A servo hangs shaft down on the vertical axis of a small robot arm and needs a carrier on three standoffs, 5.5 mm across flats with M3 threads, at 25.5 mm radius: one at the rear, two at plus and minus 127 degrees from it. Its case is 40.4 x 20 mm and reaches 10.1 mm behind the axis and 30.3 mm ahead; its ears have ribs against the case and screws on 48.5 x 10 mm, and must rest at least 1.5 mm above the standoffs' tops so that the shaft doesn't bottom in its horn. The horn's position is fixed, so the servo has to find its own centre during assembly, then hold 1.0 N m. On one side a crank and rod swing past at this height, from 15.7 mm off the centre line outward and back to 22 mm ahead of the axis. Yearly need: 2,000.

One flat plate can do all of this, so it is laser-cut from 1.9 mm 5052-H32 and tapped M3 for the servo. Its thickness puts the ears 1.9 mm above the standoffs, 0.4 mm more than the minimum.

The standoff holes are 4 mm for M3 screws. The servo is pushed into its horn first, slides up to 0.5 mm to its natural centre, and is then clamped. At stall each standoff sees 1.0 / (3 x 0.0255) = 13 N sideways, which friction under a tightened M3 screw holds.

The swinging crank sets the outline. Along the servo the plate is 28 mm wide, which leaves 1.7 mm to the crank's plane and 3.75 mm of metal beside the 20.5 mm window. It widens to the two side standoffs only from 19.8 mm ahead of the axis, behind the sweep. The front end tapers to 18 mm.

The model, in CadQuery:

```python
"""Turn servo plate."""

import math
import cadquery as cq

T = 1.9
M3 = 3
SERVO_L, SERVO_W = 40.4, 20
SERVO_AXIS = 10.1  # output from the lead's end of the case
SERVO_MID = SERVO_AXIS - SERVO_L / 2
EAR_PITCH = (48.5, 10)
WINDOW_PLAY, RIB_NOTCH_L, RIB_NOTCH_W = 0.5, 3.8, 3
POST_R = 25.5
POST_ANGLES = (-127, 127, 0)
POSTS = [(POST_R * math.cos(math.radians(a)), POST_R * math.sin(math.radians(a))) for a in POST_ANGLES]
POST_HOLE = 4  # lets the servo centre itself on its horn before its plate is screwed down
TURN_PLATE_W, TURN_PLATE_FRONT, POST_PAD_R, POST_PAD_WAIST = 28, -39, 4.5, 8
TURN_PLATE_TAPER = (9, 5)  # of its nose, which the crank passes
EAR_HOLES = [(SERVO_MID + i * EAR_PITCH[0] / 2, j * EAR_PITCH[1] / 2) for i in (-1, 1) for j in (-1, 1)]


def outline(corners):
    """A plate with a closed outline through corners (x, y, radius)."""
    body = cq.Workplane("XY").polyline([c[:2] for c in corners]).close().extrude(T)
    for x, y, radius in corners:
        body = body.edges("|Z").edges(cq.selectors.NearestToPointSelector((x, y, T / 2))).fillet(radius)
    return body


def servo_window():
    """Window, rib notches and tapped holes for a servo whose output is on the origin and whose lead leaves at +x."""
    middle = (SERVO_MID, 0, 0)
    window = cq.Workplane("XY", origin=middle).rect(SERVO_L + WINDOW_PLAY, SERVO_W + WINDOW_PLAY).extrude(T)
    notches = (
        cq.Workplane("XY", origin=middle)
        .slot2D(SERVO_L + WINDOW_PLAY + 2 * RIB_NOTCH_L, RIB_NOTCH_W)
        .extrude(T)
    )
    holes = cq.Workplane("XY").pushPoints(EAR_HOLES).circle(M3 / 2).extrude(T)
    return window.union(notches).union(holes)


(x, y), rear, half = POSTS[1], POSTS[2][0] + POST_PAD_R, TURN_PLATE_W / 2
side = [(TURN_PLATE_FRONT, half - TURN_PLATE_TAPER[1], 3), (TURN_PLATE_FRONT + TURN_PLATE_TAPER[0], half, 6),
        (x - POST_PAD_R, half, 2), (x - POST_PAD_R, y + POST_PAD_R, 4), (x + POST_PAD_R, y + POST_PAD_R, 4),
        (x + POST_PAD_R + POST_PAD_WAIST, half, 4), (rear - 2 * POST_PAD_WAIST, half, 6), (rear, POST_PAD_R, 3)]
plate = (
    outline(side + [(a, -b, r) for a, b, r in reversed(side)])
    .cut(servo_window())
    .cut(cq.Workplane("XY").pushPoints(POSTS).circle(POST_HOLE / 2).extrude(T))
)

result = plate
```
